Please design the middle of a micro servo's case, open at both ends. Datum: bottom centre of the servo's front face, y up, z rearward.

Covers meet it at z 4 and 17.2; outside limit 12.3 x 32. Four 1.2 mm screws pass through at x ±4.5, y 1.5 and 27.

It holds, at x 0:
- motor 10 x 8 x 12, flats up and down: y 4.9, front z 6.1, nose 4 x 0.8
- steel pins: 0.8 mm, y 10.8, to z 10.05; 1 mm, y 16.1, to z 14.55
- bearing 4 x 7 x 2: y 22.5, front z 12.85; behind it a sensor, 8.4 wide, from z 15.2

Gears turn inside, radius to rear end:
- y 10.8: 4.11 to z 4.9, 1.77 to 8.25
- y 16.1: 4.11 to 8.15, 2.34 to 12.8
- y 22.5: 4.93 to 12.75

A 10 mm wide board, 0.8 thick, lies at z 17.2, y 9.15 to 27.5, with 1 mm holes at x ±3.5, y 16.7. Its upper corners are cut off, 3.2 mm each way, to clear the screws. Its sockets, 5.5 high and 3.6 deep, face both sides at y 12.5.

Mesh forces reach 80 N. IP42; 200,000 yearly.

Gears come from the front and the motor from behind, so I put a 0.8 mm deck between them and let two mould halves form everything. PA6-GF30 keeps thin walls stiff under the mesh forces. The chamber is only 1.3 mm deep over the motor, but 8.85 mm round the output, with a narrow bay for the long pinion at y 10.8.

The socket windows, 5.6 mm high, run out into the rear edge, and each screw's channel is formed by two tapered pins that meet. At 200,000 a year that saves slides.

Seats are undersized for pressing: 0.03 mm for the bearing, which stops on a lip, and 0.01 for the pins. Drafted walls can't grip the motor, so four ribs without draft press on its flats, and its nose sits tight in the deck.

Two hexagonal pegs, 1.09 mm over their corners, crush into the board's 1 mm holes. Lips 0.4 mm high at both ends help to keep drips out.

The part in CadQuery (millimetres):

```python
"""Middle case."""

import math
import cadquery as cq

WIDTH = 12
HEIGHT = 28.5
FRONT_SEAM, REAR_SEAM = 4, 17.2
CORNER = 1.8
INSIDE_EDGE = 0.25
DRAFT = 0.5
WALL, REAR_WALL = 0.8, 0.9  # the second makes up for the draft of sides and top
LIP = 0.35
LIP_HIGH = 0.4
LIP_END = 3.4  # the lips stop this far from each corner
LEAD_IN, SEAT_LEAD_IN = 0.15, 0.3
SCREW_INSET = 1.5
SCREW_X = WIDTH / 2 - SCREW_INSET
SCREWS = [(x, y) for y in (SCREW_INSET, HEIGHT - SCREW_INSET) for x in (-SCREW_X, SCREW_X)]
CORNERS = [(x, y) for y in (0, HEIGHT) for x in (-WIDTH / 2, WIDTH / 2)]
SCREW_BLOCK = 2.9
SOCKET_AT, WINDOW_HIGH, WINDOW_DEEP = 12.5, 5.6, 3.8
FIRST_CENTRES, SECOND_CENTRES, LAST_CENTRES = 5.9, 5.3, 6.4
CLUTCH_PINION_TIP = 2.34
PRESS, LIGHT_PRESS, PIN_PRESS = 0.03, 0.02, 0.01  # how much larger a pressed part is than its seat
END_PLAY, PASSING = 0.1, 0.15  # for what is moulded to the usual 0.1
OUTPUT_AT = HEIGHT - WIDTH / 2
LONG_PIN_AT = OUTPUT_AT - LAST_CENTRES
SHORT_PIN_AT = LONG_PIN_AT - SECOND_CENTRES
MOTOR_AT = SHORT_PIN_AT - FIRST_CENTRES
FIRST_Z, FIRST_WIDE = 1.45, 0.8
SECOND_WIDE, THIRD_WIDE, CLUTCH_WIDE, OUTPUT_WIDE = 0.8, 1.1, 2.9, 4.3
THRUST_PLAY = 0.05  # at each of a pin's three thrust faces
WHEEL_GAP, OUTPUT_GAP = 0.2, 0.3  # the first is left between two wheels when both have floated toward each other
SECOND_Z = FIRST_Z + FIRST_WIDE + 3 * THRUST_PLAY + WHEEL_GAP
THIRD_Z = SECOND_Z + SECOND_WIDE + 4 * THRUST_PLAY + WHEEL_GAP
CLUTCH_Z = THIRD_Z + THIRD_WIDE + 3 * THRUST_PLAY + WHEEL_GAP
OUTPUT_Z = CLUTCH_Z + CLUTCH_WIDE + OUTPUT_GAP
MOTOR_Z = 6.1
DECK = MOTOR_Z - WALL
BAY_FLOOR, BAY_WIDE, BAY_FOOT = 8.3, 3.9, 8.3  # the third gear's pinion runs down beside the motor
FLOOR = OUTPUT_Z + OUTPUT_WIDE + END_PLAY
CHAMBER_FOOT = 11.75
SCREW_WAISTS, WAIST_D = (MOTOR_Z, MOTOR_Z, FLOOR, FLOOR), 1.25
SCREW_NECK = 1.1  # the lower screws' channels open to the motor, whose can guides them on that side
POCKET_FOOT, POCKET_TOP = 0.82, 9.02  # at the mouth
GRIP_X, GRIP_WIDE, GRIP_RAMP = 2.4, 0.5, 1  # four ribs without draft press on the motor's flats
LEDGE_X, LEDGE_LONG, RIB = 4.4, 1, 0.8
PIN_Z, PIN_BOSS, REAR_PIN_BOSS = 0.55, 2.6, 2.2
SHORT_PIN_D, SHORT_PIN_LONG = 0.8, 9.5
LONG_PIN_D, LONG_PIN_LONG = 1, 14
REAR_BEARING_D, REAR_BEARING_LIP = 7, 5.9
BEARING_WIDE = 2
BEARING_LIP = 0.3
CASE_SCREW_D = 1.2
SCREW_CLEAR = 1.3
MOTOR_FLATS = 8
MOTOR_NOSE_D = 4
BOARD_THICK = 0.8
PEG_X = 3.5
PEG_AT = 16.7
PEG_CORNERS = 1.09
PEG_OVER = 0.3
PEG_POST = 1.6
PEGS = [(-PEG_X, PEG_AT), (PEG_X, PEG_AT)]
SOCKET_WIDE = 5.5
SOCKET_HIGH = 3.4
SOCKET_FOOT = 0.2
SOCKET_MOUTH = 5.2
SOCKET_PLAY = 0.2
BASE = (True, True, False)


def lean(length, angle=DRAFT):
    return length * math.tan(math.radians(angle))


def rearward(z):
    return cq.Workplane("XY", origin=(0, 0, z))


def forward(z):
    return cq.Workplane(cq.Plane(origin=(0, 0, z), xDir=(-1, 0, 0), normal=(0, 0, -1)))


def rounded(x, y, wide, high, radius):
    return cq.Sketch().push([(x, y)]).rect(wide, high).reset().vertices().fillet(radius)


def case_room(plane, long, inset=0.0, foot=None, top=None, blocks=0.0):
    """The case's section, set in by inset; from foot to top if given, and less the screws' corner blocks.

    The sides lean in."""
    foot, top = inset if foot is None else foot, HEIGHT - inset if top is None else top
    outline = rounded(0, (foot + top) / 2, WIDTH - 2 * inset, top - foot, CORNER - inset)
    room = plane.placeSketch(outline).extrude(long, taper=DRAFT)
    if blocks:
        for x, y in CORNERS:
            block = rounded(x, y, 2 * blocks, 2 * blocks, blocks - SCREW_INSET)
            room = room.cut(plane.placeSketch(block).extrude(long, taper=-DRAFT))
    return room


def band(plane, wide, foot, top, long, taper=DRAFT):
    return plane.center(0, (foot + top) / 2).rect(wide, top - foot).extrude(long, taper=taper)


def lips(plane, rear=False):
    """The lip on the inner half of the walls. The rear one spares windows and motor."""
    inset = (REAR_WALL if rear else WALL) - LIP / 2
    gap = WINDOW_HIGH / 2 + LIP_HIGH
    runs = [(LIP_END, SOCKET_AT - gap), (SOCKET_AT + gap, HEIGHT - LIP_END)] if rear else [(LIP_END, HEIGHT - LIP_END)]
    ends = [(0, y) for y in ([HEIGHT - inset] if rear else [inset, HEIGHT - inset])]
    body = plane.pushPoints(ends).rect(WIDTH - 2 * LIP_END, LIP).extrude(LIP_HIGH)
    for start, end in runs:
        sides = [(x, (start + end) / 2) for x in (inset - WIDTH / 2, WIDTH / 2 - inset)]
        body = body.union(plane.pushPoints(sides).rect(LIP, end - start).extrude(LIP_HIGH))
    return body


def round_pocket(plane, wall, axis_at, foot, top, long):
    """A room whose outer end is round about an axis, so that the corners stay solid round the screws."""
    wide = WIDTH - 2 * wall
    slot = (
        plane.center(0, HEIGHT / 2)
        .slot2D(2 * abs(axis_at - HEIGHT / 2) + wide, wide, 90)
        .extrude(long, taper=DRAFT)
    )
    return slot.intersect(case_room(forward(REAR_SEAM) if plane.plane.zDir.z < 0 else rearward(FRONT_SEAM), long, wall, foot, top))


def screw_neck(x, y, wide, long):
    """Opening from a lower screw's channel into the motor's pocket, where a wall would be only a skin."""
    plane = cq.Plane(origin=(x, y, REAR_SEAM), xDir=(-x, MOTOR_AT - y, 0), normal=(0, 0, -1))
    return cq.Workplane(plane).center(SCREW_CLEAR / 2, 0).rect(SCREW_CLEAR, wide).extrude(long, taper=DRAFT)


def bore(plane, points, d, deep, mouth=None):
    """Cutters for holes with a 45 degree lead-in, sunk along the plane's normal."""
    lead = LEAD_IN if mouth is None else (mouth - d) / 2
    cone = cq.Solid.makeCone(d / 2 + lead, d / 2, lead)
    mouths = plane.pushPoints(points).eachpoint(lambda at: cone.moved(at), True)
    return plane.pushPoints(points).circle(d / 2).extrude(deep).union(mouths)


long = REAR_SEAM - FRONT_SEAM
back, room_floor = FLOOR + WALL, REAR_SEAM - SOCKET_FOOT - SOCKET_HIGH - PASSING
boss_end = FLOOR + BEARING_WIDE + BEARING_LIP
room_foot, room_top = (SOCKET_AT + way * (SOCKET_WIDE / 2 + SOCKET_PLAY) for way in (-1, 1))
case = case_room(rearward(FRONT_SEAM), long)

# Gear chamber: shallow over the motor, deep round clutch and output
shallow = case_room(rearward(FRONT_SEAM), DECK - FRONT_SEAM, WALL, top=LONG_PIN_AT, blocks=SCREW_BLOCK)
case = case.cut(shallow.faces(">Z").edges().fillet(INSIDE_EDGE))
chamber = round_pocket(rearward(FRONT_SEAM), WALL, OUTPUT_AT, CHAMBER_FOOT, HEIGHT, FLOOR - FRONT_SEAM)
case = case.cut(chamber.faces(">Z").edges().fillet(INSIDE_EDGE))
bay = rounded(0, (BAY_FOOT + LONG_PIN_AT) / 2, BAY_WIDE, LONG_PIN_AT - BAY_FOOT, INSIDE_EDGE)
case = case.cut(rearward(DECK).placeSketch(bay).extrude(BAY_FLOOR - DECK))
# beside the clutch's pinion the floor steps forward, to keep its wall over the sockets
step = band(forward(FLOOR), WIDTH - WALL, CHAMBER_FOOT, LONG_PIN_AT, back - room_floor, taper=0)
step = step.cut(
    forward(FLOOR).center(0, LONG_PIN_AT).circle(CLUTCH_PINION_TIP + 2 * PASSING).extrude(back - room_floor)
)
case = case.union(step)

# From behind: motor pocket, room for the electronics, and coring between motor and chamber
case = case.cut(round_pocket(forward(REAR_SEAM), REAR_WALL, MOTOR_AT, POCKET_FOOT, POCKET_TOP, REAR_SEAM - MOTOR_Z))
for x, y in SCREWS[:2]:
    case = case.cut(screw_neck(x, y, SCREW_NECK + 2 * lean(REAR_SEAM - MOTOR_Z), REAR_SEAM - MOTOR_Z))
inside, slot_top = WIDTH - 2 * REAR_WALL, CHAMBER_FOOT - WALL + lean(REAR_SEAM - MOTOR_Z)
case = case.cut(case_room(forward(REAR_SEAM), REAR_SEAM - back, REAR_WALL, room_foot, blocks=SCREW_BLOCK))
for wide, foot, top, floor in (
    (2 * (SOCKET_MOUTH + PASSING), room_foot, room_top, room_floor),  # room for the sockets
    (2 * LEDGE_X, MOTOR_AT, SOCKET_AT, room_floor),  # way between the lower ledges
    (inside, POCKET_TOP + WALL, slot_top, MOTOR_Z),
):
    case = case.cut(band(forward(REAR_SEAM), wide, foot, top, REAR_SEAM - floor))

# Seat of the short pin, and the walls of the bay, which bridge the coring
bridge_at, bridge = (POCKET_TOP + CHAMBER_FOOT) / 2, CHAMBER_FOOT - POCKET_TOP - WALL / 2
case = case.union(
    rearward(BAY_FLOOR)
    .center(0, bridge_at)
    .box(PIN_BOSS, bridge, PIN_Z + SHORT_PIN_LONG + WALL - BAY_FLOOR, centered=BASE)
)
case = case.union(
    rearward(BAY_FLOOR).center(0, bridge_at).box(BAY_WIDE + 2 * WALL, bridge, WALL, centered=BASE)
)
case = case.union(
    rearward(MOTOR_Z)
    .pushPoints([(way * (BAY_WIDE + WALL) / 2, bridge_at) for way in (-1, 1)])
    .box(WALL, bridge, BAY_FLOOR - MOTOR_Z, centered=BASE)
)

# Ribs that grip the motor, each with a ramp to lead it in
crest, foot = (MOTOR_FLATS - PRESS) / 2, MOTOR_FLATS / 2 + PASSING
for x in (-GRIP_X, GRIP_X):
    for way in (-1, 1):
        profile = [(crest, MOTOR_Z), (foot, MOTOR_Z), (foot, room_floor), (crest, room_floor - GRIP_RAMP)]
        case = case.union(
            cq.Workplane("YZ", origin=(x - GRIP_WIDE / 2, 0, 0))
            .polyline([(MOTOR_AT + way * y, z) for y, z in profile])
            .close()
            .extrude(GRIP_WIDE)
        )

# Bosses for the rear bearing and the long pin, and ledges and pegs for the board
boss = rearward(back).center(0, OUTPUT_AT).circle(REAR_BEARING_D / 2 + WALL).extrude(boss_end - back)
boss = boss.union(
    rearward(back).center(0, OUTPUT_AT).box(WIDTH - 1.5 * WALL, RIB, boss_end - back, centered=BASE)
)
boss = boss.union(
    rearward(back)
    .center(0, OUTPUT_AT)
    .box(RIB, WIDTH / 2 - 0.75 * WALL, boss_end - back, centered=(True, False, False))
)
case = case.union(boss)
posts = (
    rearward(back)
    .pushPoints([(math.copysign(WIDTH / 2, x), y) for x, y in PEGS])
    .slot2D(WIDTH - 2 * PEG_X + PEG_POST, PEG_POST)
    .extrude(REAR_SEAM - back, taper=DRAFT)
    .intersect(rearward(back).box(WIDTH - 1.5 * WALL, 2 * HEIGHT, REAR_SEAM - back, centered=BASE))
)
case = case.union(posts)
for x, y in PEGS:
    case = case.union(
        rearward(REAR_SEAM)
        .center(x, y)
        .polygon(6, PEG_CORNERS)
        .extrude(BOARD_THICK + PEG_OVER)
        .faces(">Z")
        .edges()
        .chamfer(PEG_OVER - END_PLAY)
    )
case = case.union(
    rearward(room_floor)
    .center(0, LONG_PIN_AT)
    .circle(REAR_PIN_BOSS / 2)
    .extrude(PIN_Z + LONG_PIN_LONG + WALL - room_floor)
)
case = case.union(
    rearward(boss_end)
    .pushPoints([(way * (LEDGE_X + LEDGE_LONG / 2), OUTPUT_AT) for way in (-1, 1)])
    .box(LEDGE_LONG, RIB, REAR_SEAM - boss_end, centered=BASE)
)
case = case.union(lips(forward(FRONT_SEAM)))
case = case.union(lips(rearward(REAR_SEAM), rear=True))

# Seats and holes
case = case.cut(
    bore(rearward(FLOOR), [(0, OUTPUT_AT)], REAR_BEARING_D - PRESS, BEARING_WIDE, REAR_BEARING_D + 2 * SEAT_LEAD_IN)
)
case = case.cut(rearward(FLOOR).center(0, OUTPUT_AT).circle(REAR_BEARING_LIP / 2).extrude(boss_end - FLOOR))
case = case.cut(
    bore(rearward(BAY_FLOOR), [(0, SHORT_PIN_AT)], SHORT_PIN_D - PIN_PRESS, PIN_Z + SHORT_PIN_LONG - BAY_FLOOR)
)
case = case.cut(bore(rearward(FLOOR), [(0, LONG_PIN_AT)], LONG_PIN_D - PIN_PRESS, PIN_Z + LONG_PIN_LONG - FLOOR))
case = case.cut(bore(forward(MOTOR_Z), [(0, MOTOR_AT)], MOTOR_NOSE_D - LIGHT_PRESS, WALL))
for (x, y), waist in zip(SCREWS, SCREW_WAISTS):  # two tapered pins meet in each screw's channel
    for way, deep in ((-1, waist - FRONT_SEAM), (1, REAR_SEAM - waist)):
        case = case.cut(
            cq.Workplane(
                obj=cq.Solid.makeCone(
                    WAIST_D / 2, WAIST_D / 2 + lean(deep), deep, cq.Vector(x, y, waist), cq.Vector(0, 0, way)
                )
            )
        )
case = case.cut(bore(forward(REAR_SEAM), SCREWS, CASE_SCREW_D, WALL, WAIST_D + 2 * LEAD_IN))

# Socket windows, open toward the rear cover
case = case.cut(
    forward(REAR_SEAM)
    .pushPoints([(-WIDTH / 2, SOCKET_AT), (WIDTH / 2, SOCKET_AT)])
    .rect(3 * WALL, WINDOW_HIGH)
    .extrude(WINDOW_DEEP, taper=DRAFT)
)

result = case
```
